Fixed body of an excavator's track drive: the hydraulic motor works inside, the sprocket's hub turns round it. Positions are mm outboard of the frame face. 3,000 a year.

- Frame: 350 bore, 20 M24 bolts on a 420 circle.
- Motor head: joint at 10, 216 spigot, twelve M16 on a 246 circle; 8 dowel on a 256 circle at 188°; oilways at (116, 0) to the brake and (-40, -124) to the speed piston.
- Brake: piston stepped from 216 to 194 at 50, moving up to 4 further outboard as the pack wears, 343 bar; discs from 74 to 107, plates with 18 lugs.
- Swash plate: back at 196, on two 22 balls at (±52, 25); 32 speed piston at (0, -65), 343 bar.
- Shaft: bearing 85 outside, seated at 217.75; 62 lip seal; 52 coupling from 229.
- Hub: bearings of 240 bore, 33 wide, at 92 and 150; lockable M240 x 3 nut at 183; floating seal facing at 74; 490 flange at 75, with a mud rib between 380 and 408 that reaches back to 62.
- Planet carrier: 56-tooth, module 4 spline, 231 to 253, passing 40.7 kN m.
- Chain: 103 kN at 120.
- Mud, oil from -20 to 90 °C.

This piece is frame mount, motor case and axle at once, so it is a flanged spindle with a stepped bore. Sand casting in ductile iron forms flange, skirt and hollow together. The seats are then turned, the holes drilled and the spline cut.

A 350 mm spigot, 12 mm high, centres it in the frame. The bearing seats straddle the chain line at 120 mm, so the pull does not overhang them. The brake lies partly under the first bearing, where the grooves for its lugs still leave a 23.5 mm wall. At 107 mm the bore narrows to 164 mm, and that shoulder takes the force of the brake pack.

The spline's flanks see 40.7 kN m / (112 mm × 56 × 7.2 mm × 22 mm) = 41 MPa. The spindle is turned just below the spline's roots on both sides, so a shaping cutter runs out freely. A 90 mm hob would strike the thread: it needs 30 mm beside the spline, and the neck gives 26 mm. Five slots in the thread's end take the nut's lock. An outer skirt shields the floating seal from thrown mud.

The part in build123d (millimetres):

```python
"""Housing. The frame face is z = 0 and outboard is -z, so the brief's positions are negative here; x is to the right and y up."""

from collections import namedtuple
from math import acos, cos, degrees, pi, radians, sin, tan
from build123d import *

DOWN = (0, 0, -1)
GRIP = 0.015
BREAK = 0.5  # chamfer on the cut edges that a hand or a seal meets
Thread = namedtuple("Thread", "d pitch")
M16 = Thread(16, 2)
M24 = Thread(24, 3)
M8F = Thread(8, 1)
FLANGE_R, SPIGOT_R, SPIGOT_H, RECESS_R, JOINT = 229, 175, 12, 149, -10
FRAME_CIRCLE_R, FRAME_BOLTS, FRAME_SINK, JACK_ANGLE = 210, 20, 27, 63
SKIRT_R, SKIRT_Z, FLANGE_BACK = 256, -48, -58
SEAL_FACE = -74
SEAL_W = 19
SEAL_MOUTH_R, SEAL_FLOOR_R = 168, 165  # its ramp in housing and hub
SPINDLE_R = 120
MAIN_W = 33
MAIN_IN = -92
MAIN_OUT = -150
NUT_Z = MAIN_OUT - MAIN_W
NUT_W = 18
LOCK_T, LOCK_SLOTS, LOCK_SLOT_W, LOCK_SLOT_R, LOCK_SLOT_CORNER = 4, 5, 20, 110, 5  # the nut's lock plate and its slots in the spindle
THREAD_END, SPLINE_FROM, SPLINE_TO, SPINDLE_END = NUT_Z - NUT_W - LOCK_T, -231, -253, -261
HUB_FRONT = SEAL_FACE - 1
HUB_FLANGE_R = 245
Gear = namedtuple("Gear", "module teeth shift backlash", defaults=(0, 0.1))
SPINDLE_SPLINE = Gear(4, 56)
SLEEVE_R = 26
FLOOR = -196
BALL_R = 10
CAVITY_R = 82
PIVOT_X, PIVOT_Y, PIVOT_R, SPEED_FEED = 52, 25, 11, (-8, -86, -224)
SPEED_PISTON_R, SPEED_PISTON_Y, SPEED_PISTON_L, SPEED_POCKET, SPEED_PAD_H, SPEED_SOCKET = 16, -65, 26, 14, 3, 8
Roller = namedtuple("Roller", "bore outside width cone cup")
FRONT = Roller(45, 85, 20.75, 19, 16)
FRONT_Z = -217.75
LIP_SEAL_Z = -228
LIP_SEAT_R = 31
BRAKE_R = 108
BRAKE_STEP_R = 97
BRAKE_STEP = -54
PACK_TOP = -74
DISCS = 5
CORE_T = 2
LINING_T = 0.8
PLATE_T = 2.5
DISC_R = 91
LUGS = 18
LUG_R = 6
LUG_CIRCLE_R = 90.5
DISC_T = CORE_T + 2 * LINING_T
PACK_END = PACK_TOP - DISCS * DISC_T - (DISCS + 1) * PLATE_T
HEAD_CIRCLE_R = 123
LOW_SCREWS, HIGH_SCREWS = (17, 44, 136, 163, 213, 338), (69, 105, 229, 270, 290, 314)
OILWAY = 5
SPEED_ENTRY_Y = -124
HEAD_DOWEL_D = 8
HEAD_DOWEL_L = 24
JOINT_DOWEL = (128, 188)
SPEED_A = -40
BRAKE_PORT_R = 116
BRAKE_RECESS_R = 114.5
Spring = namedtuple("Spring", "wire outer coils free fitted")
PAD_SPRING = Spring(1.6, 13, 10, 42, 27)


def polar(r, angle, z=0):
    return (r * cos(radians(angle)), r * sin(radians(angle)), z)


def circle_of(r, count, z=0, start=0):
    return [polar(r, start + 360 * k / count, z) for k in range(count)]


def section(*corners):
    """Half section to revolve about z. A corner is (r, z), (r, z, chamfer) or (r, z, -radius)."""
    with BuildSketch(Plane.XZ) as half:
        Polygon(*[corner[:2] for corner in corners], align=None)
        for r, z, *size in corners:
            if size:
                (chamfer if size[0] > 0 else fillet)(half.vertices().sort_by_distance((r, z, 0))[0], abs(size[0]))
    return half.sketch


Holes = namedtuple("Holes", "places along d depth thread thread_depth seat fit pointed sink", defaults=(None, 0, None, False, False, 0))  # seat: (d, depth)


def tapped(places, along, thread, depth, seat=None):
    return Holes(places, along, round((thread.d - thread.pitch) * 20) / 20, depth + 2.5 * thread.pitch, thread, depth, seat)


def mouth(h):
    return h.seat[0] if h.seat else h.thread.d if h.thread else h.d


def drill(table):
    steps = [(h, step) for h in table for step in ((h.d, h.depth), h.thread and (h.thread.d, h.thread_depth), h.seat) if step]
    points = [Solid.make_cone(h.d / 2, 0, 0.3 * h.d, Plane(place, z_dir=h.along).offset(h.depth)) for h in table if h.pointed for place in h.places]
    sinks = [Solid.make_cone(h.sink / 2, mouth(h) / 2, (h.sink - mouth(h)) / 2, Plane(place, z_dir=h.along)) for h in table if h.sink for place in h.places]
    add([Solid.make_cylinder(d / 2, depth, Plane(place, z_dir=h.along)) for h, (d, depth) in steps for place in h.places] + points + sinks, mode=Mode.SUBTRACT)


def slanted(start, end, d):
    """A hole from a face toward a point, drawn from just outside that face."""
    along = (Vector(end) - Vector(start)).normalized()
    return Holes([tuple(Vector(start) - 2 * along)], tuple(along), d, (Vector(end) - Vector(start)).length + 3, pointed=True)


def tip_r(gear):
    return gear.module * (gear.teeth / 2 + gear.shift + 1)


def root_r(gear):
    return gear.module * (gear.teeth / 2 + gear.shift - 1.25)


def flank(gear, inner, outer, shares=(0, 0.2, 0.45, 0.7, 1)):
    """Radius and half angle of a tooth, at places up its involute."""
    pitch, pressure = gear.module * gear.teeth / 2, radians(20)
    base = pitch * cos(pressure)
    half = (gear.module * (pi / 2 + 2 * gear.shift * tan(pressure)) - gear.backlash) / (2 * pitch) + tan(pressure) - pressure
    radii = [inner + (outer - inner) * share for share in shares]
    return [(r, degrees(half - tan(a := acos(min(1, base / r))) + a)) for r in radii]


def curved_teeth(gear, side, corner=0):
    """Outline of a wheel with this flank, this radius at its tips, and a tooth on +x."""
    (root, foot), (tip, land), step = side[0], side[-1], 360 / gear.teeth
    with BuildSketch() as wheel:
        with BuildLine(mode=Mode.PRIVATE) as tooth:
            for way in (-1, 1):
                Spline(*[polar(r, way * a) for r, a in side])
            ThreePointArc(*[polar(tip, way * land) for way in (-1, 0, 1)])
            if corner:
                fillet(tooth.vertices().group_by(Axis.X)[-1], corner)
            Line(polar(root, foot), polar(root, step - foot))
        make_face([edge.rotate(Axis.Z, k * step) for k in range(gear.teeth) for edge in tooth.edges()])
    return wheel.sketch


def teeth(gear):
    """Outline of a wheel with involute teeth."""
    side = flank(gear, root_r(gear) + 0.3 * gear.module, tip_r(gear))
    foot = min(side[0][1] + degrees(0.22 * gear.module / root_r(gear)), 0.48 * 360 / gear.teeth)
    return curved_teeth(gear, [(root_r(gear), foot), *side])


def radial(angle, r):
    """A plane that looks outward at r from the axis; its y runs along the axis."""
    return Plane(polar(r, angle), x_dir=polar(1, angle + 90), z_dir=polar(1, angle))


SPEED_PAD_Z = FLOOR - SPEED_PAD_H
SPEED_FOOT_Z = SPEED_PAD_Z - BALL_R + SPEED_SOCKET - SPEED_PISTON_L
SPEED_BORE_Z, SPEED_SPRING_Z = SPEED_FOOT_Z - 1, SPEED_FOOT_Z + SPEED_POCKET - PAD_SPRING.fitted
HOUSING_HOLES = [
    tapped(circle_of(FRAME_CIRCLE_R, FRAME_BOLTS), DOWN, M24, 36)._replace(sink=FRAME_SINK),
    tapped(circle_of(FRAME_CIRCLE_R, 2, 0, JACK_ANGLE), DOWN, M16, 24),
    tapped([polar(HEAD_CIRCLE_R, a, JOINT) for a in LOW_SCREWS + HIGH_SCREWS], DOWN, M16, 29.5),
    Holes([polar(*JOINT_DOWEL, JOINT)], DOWN, HEAD_DOWEL_D + 0.2, HEAD_DOWEL_L / 2 + 1),
    Holes([(BRAKE_PORT_R, 0, JOINT)], DOWN, OILWAY, JOINT - BRAKE_STEP - 1),  # to the brake
    Holes([(0, SPEED_PISTON_Y, FLOOR)], DOWN, 2 * SPEED_PISTON_R, FLOOR - SPEED_BORE_Z, fit=True),
    Holes([(0, SPEED_PISTON_Y, SPEED_BORE_Z)], DOWN, PAD_SPRING.outer + 1, SPEED_BORE_Z - SPEED_SPRING_Z),
    tapped([(SPEED_FEED[0], -root_r(SPINDLE_SPLINE), SPEED_FEED[2])], (0, 1, 0), M8F, 8),
    Holes([(SPEED_FEED[0], -root_r(SPINDLE_SPLINE), SPEED_FEED[2])], (0, 1, 0), OILWAY, 42),
    slanted((SPEED_A, SPEED_ENTRY_Y, JOINT), SPEED_FEED, OILWAY),  # to the speed piston
]
PIVOTS = [(side * PIVOT_X, PIVOT_Y) for side in (-1, 1)]
NECK_R, CUP_SHOULDER_R = root_r(SPINDLE_SPLINE) - 0.2, 39  # the shoulder leaves a puller the edge of the cup
LOCK_ANGLES, LOCK_SLOT_L = [360 * k / LOCK_SLOTS for k in range(LOCK_SLOTS)], 2 * (LOCK_T + LOCK_SLOT_CORNER + 1)
HOUSING_INSIDE = [
    (RECESS_R, SPIGOT_H, 1), (RECESS_R, JOINT), (BRAKE_R, JOINT, 1.5), (BRAKE_R, BRAKE_STEP + 5), (BRAKE_RECESS_R, BRAKE_STEP + 5), (BRAKE_RECESS_R, BRAKE_STEP),
    (BRAKE_STEP_R, BRAKE_STEP, 1.5), (BRAKE_STEP_R, PACK_TOP + 2), (DISC_R + 1, PACK_TOP + 2), (DISC_R + 1, PACK_END), (CAVITY_R, PACK_END), (CAVITY_R, FLOOR),
    (FRONT.outside / 2 - GRIP, FLOOR, 1), (FRONT.outside / 2 - GRIP, FRONT_Z), (CUP_SHOULDER_R, FRONT_Z), (CUP_SHOULDER_R, FRONT_Z - 2), (LIP_SEAT_R, FRONT_Z - 2, 1),
    (LIP_SEAT_R, LIP_SEAL_Z), (SLEEVE_R + 2, LIP_SEAL_Z), (SLEEVE_R + 2, SPINDLE_END)]
HOUSING_OUTSIDE = [
    (NECK_R - 2, SPINDLE_END), (NECK_R - 2, SPLINE_TO), (tip_r(SPINDLE_SPLINE), SPLINE_TO), (tip_r(SPINDLE_SPLINE), SPLINE_FROM), (NECK_R, SPLINE_FROM),
    (NECK_R, THREAD_END), (SPINDLE_R, THREAD_END, 2), (SPINDLE_R, NUT_Z + 1), (SPINDLE_R + GRIP, NUT_Z + 2), (SPINDLE_R + GRIP, MAIN_IN),
    (SPINDLE_R + 13, MAIN_IN), (SPINDLE_R + 13, SEAL_FACE + SEAL_W, 6),
    (SEAL_FLOOR_R, SEAL_FACE + SEAL_W), (SEAL_MOUTH_R, SEAL_FACE + 1, BREAK), (186, SEAL_FACE + 1, BREAK), (190, FLANGE_BACK), (HUB_FLANGE_R, FLANGE_BACK),
    (HUB_FLANGE_R + 3, HUB_FRONT + 4, BREAK), (SKIRT_R, HUB_FRONT + 4, BREAK), (SKIRT_R, SKIRT_Z), (FLANGE_R + 1, -8), (FLANGE_R, 0, BREAK), (SPIGOT_R, 0), (SPIGOT_R, SPIGOT_H, 3)]

with BuildPart() as housing:
    revolve(section(*HOUSING_INSIDE, *HOUSING_OUTSIDE))
    with BuildSketch(Plane.XY.offset(SPLINE_TO)):
        Circle(SPINDLE_R)
        add(teeth(SPINDLE_SPLINE), mode=Mode.SUBTRACT)
    extrude(amount=SPLINE_FROM - SPLINE_TO, mode=Mode.SUBTRACT)
    with BuildSketch(Plane.XY.offset(PACK_END)):  # scallops for the lugs of the brake plates
        with PolarLocations(LUG_CIRCLE_R, LUGS):
            Circle(LUG_R)
    extrude(amount=BRAKE_STEP - PACK_END, mode=Mode.SUBTRACT)
    with BuildSketch(*[radial(a, LOCK_SLOT_R) for a in LOCK_ANGLES]):
        with Locations((0, THREAD_END)):
            RectangleRounded(LOCK_SLOT_W, LOCK_SLOT_L, LOCK_SLOT_CORNER)
    extrude(amount=SPINDLE_R - LOCK_SLOT_R + 1, mode=Mode.SUBTRACT)
    with Locations(*[(x, y, FLOOR) for x, y in PIVOTS]):
        Sphere(PIVOT_R, mode=Mode.SUBTRACT)
    drill(HOUSING_HOLES)

result = housing.part
```
